At the bottom of its travel, the lift of a sheet store must meet a rubber buffer on each side. This part carries that buffer above the rack's foot. Heights count from the floor.

- The foot plate's top is at 12 mm.
- At the end of normal travel the lift's striking face is at 125 mm. It should move 10 mm further before it touches the buffer.
- The buffer is 30 mm high and 50 mm across, with an M10 stud 12 mm long underneath. It is rated for 27 kN.
- The part's axis is 20 mm from the foot's rear edge and 40 mm from an M16 floor anchor with a 30 mm washer. The anchor is tightened before the buffer goes on.
- 40 a year, indoors.

The heights fix the length: 125 - 10 - 30 puts the buffer's seat at 85 mm, so the post is 73 mm long from the foot.

It only carries compression, and a piece of S235 round bar, sawn and tapped, is enough. I choose 35 mm diameter. That leaves 2.5 mm to the foot's rear edge for the weld, and about 7.5 mm to the anchor's washer. The buffer's full 27 kN on the section around the thread, about 880 mm², gives 31 MPa.

The M10 thread is 16 mm deep for the 12 mm stud, so the buffer seats on the post's face before the stud reaches the end of the thread. The 8.5 mm tapping hole runs on to 22 mm, to give the tap room.

CAD program (FreeCAD, mm):

```python
"""Buffer post. z = 0 is the buffer's seat."""

import FreeCAD as App
import Part
from FreeCAD import Vector

FOOT_T = 12
BUFFER_H = 30
BUFFER_STUD = 10
BUFFER_GAP = 10
BUFFER_POST_D, BUFFER_THREAD, BUFFER_PILOT, STRIKER_T = 35, 16, (8.5, 22), 15
ARM_Z = 1490
LIFT_RANGE = (-1340, 360)
PLATE_HEEL = -10
BUFFER_Z = ARM_Z + LIFT_RANGE[0] + PLATE_HEEL - STRIKER_T - BUFFER_GAP - BUFFER_H

DOWN = Vector(0, 0, -1)

post = Part.makeCylinder(BUFFER_POST_D / 2, BUFFER_Z - FOOT_T, Vector(0, 0, 0), DOWN)
post = post.cut(Part.makeCylinder(BUFFER_STUD / 2, BUFFER_THREAD, Vector(0, 0, 0), DOWN))
post = post.cut(Part.makeCylinder(BUFFER_PILOT[0] / 2, BUFFER_PILOT[1], Vector(0, 0, 0), DOWN))

result = post
Part.show(result)
```
